A ceiling water cannon turns about its vertical inlet shaft. One fixed piece holds two cable sockets beside the pipe.
- Datum: shaft axis, and the top of a lock nut, 50 across flats, on which the piece lies. A flange hub 56 across clamps it from above.
- The shaft's thread is 41.9 across, with a flat 19.2 from the axis, opposite the sockets, to set the direction.
- The pipe's flange is up to 140 across; its bolts end 70 up. They are four M16 on a 100 circle, at 45° to the sockets' direction, and reach down to the datum.
- The sockets are M20, with nuts 29 over corners. They face the pipe, above the bolts. A plug is pushed in with up to 100 N.
- A drip rim 65 across lies 5 below the datum. Roof it.
- Sensors sweep round outside a radius of 100.
- Damp air, 50 °C; 2,500 a year.

The piece has to reach out under the pipe's flange and then up past it, so it is one strip with one bend. I take 3 mm 304 sheet, laser-cut and bent on the brake; it needs no coating in damp air.

The hole is a D, 42.4 across with its flat 19.4 from the axis, so it fits the shaft one way only. Round it the sheet widens to a 70 mm ring, which covers the 65 mm rim. From there the strip is 38 wide and passes between two of the bolts, with 8 to spare on either side.

The upright leg's outer face is 85 from the axis. Its inner face, at 82, passes a 140 mm flange by 12. The sockets sit 85 up and 34 apart, which leaves 5 between the corners of their nuts. The leg is 38 wide and flares to 66 there.

A 100 N push at 85 mm is 8.5 N m at the bend. The section's modulus is 38 x 3² / 6 = 57 mm³, so the stress is about 150 MPa, under the yield of 304.

CAD program (CadQuery, mm):

```python
"""Connector arm."""

import cadquery as cq

COVER_HOLE_D = 60
GLAND_D = 20
G114_D = 41.91
ARM_T = 3
SHAFT_FLAT = 19.2
ARM_W = 38
ARM_L = 85
ARM_NECK = 45
ARM_FLARE = (54, 70)
SOCKET_PITCH = 34
SOCKET_H = 85
SOCKET_HOLE = GLAND_D + 0.4
SOCKET_MARGIN = 15
ARM_CORNER = 8


def angle_of(foot, height, width, t):
    """A bent strip: the foot lies on z = 0 toward -X, the upright leg's outer face is x = 0."""
    return (
        cq.Workplane("XZ")
        .moveTo(-foot, 0)
        .lineTo(-2 * t, 0)
        .tangentArcPoint((0, 2 * t), relative=False)
        .lineTo(0, height)
        .lineTo(-t, height)
        .lineTo(-t, 2 * t)
        .tangentArcPoint((-2 * t, t), relative=False)
        .lineTo(-foot, t)
        .close()
        .extrude(width / 2, both=True)
    )


ARM_END_W, ARM_RING_D = SOCKET_PITCH + 32, COVER_HOLE_D + 10  # the ring roofs the drip rim


def make_arm_plate(end):
    """The connector arm's flat plate, out to x = end."""
    plate = (
        cq.Workplane("XY")
        .box(end, ARM_W, ARM_T, centered=(False, True, False))
        .union(cq.Workplane("XY").circle(ARM_RING_D / 2).extrude(ARM_T))
        .edges("|Z")
        .filter(lambda e: 0 < e.Center().x < ARM_RING_D / 2)
        .fillet(4)
    )
    bore = cq.Workplane("XY").circle(G114_D / 2 + 0.25).extrude(ARM_T)
    flat = (
        cq.Workplane("XY")
        .box(3, G114_D / 2, ARM_T, centered=(False, True, False))
        .translate((-SHAFT_FLAT - 0.2 - 3, 0, 0))
    )
    return plate.cut(bore).union(flat)


def make_arm_head():
    """The wider top of its upright leg, with the sockets' holes."""
    side = [
        (ARM_W / 2, ARM_NECK),
        (ARM_W / 2, ARM_FLARE[0]),
        (ARM_END_W / 2, ARM_FLARE[1]),
        (ARM_END_W / 2, SOCKET_H + SOCKET_MARGIN),
    ]
    head = (
        cq.Workplane("YZ", origin=(ARM_L, 0, 0))
        .polyline(side + [(-y, z) for y, z in side[::-1]])
        .close()
        .extrude(-ARM_T)
        .edges("|X")
        .filter(lambda e: e.Center().z > ARM_NECK + 1)
        .fillet(ARM_CORNER)
    )
    holes = (
        cq.Workplane("YZ", origin=(ARM_L, 0, 0))
        .pushPoints([(way * SOCKET_PITCH / 2, SOCKET_H) for way in (1, -1)])
        .circle(SOCKET_HOLE / 2)
        .extrude(-ARM_T)
    )
    return head.cut(holes)


def make_connector_arm():
    return (
        make_arm_plate(ARM_L - 7)
        .union(angle_of(7, ARM_NECK, ARM_W, ARM_T).translate((ARM_L, 0, 0)))
        .union(make_arm_head())
    )


result = make_connector_arm()
```
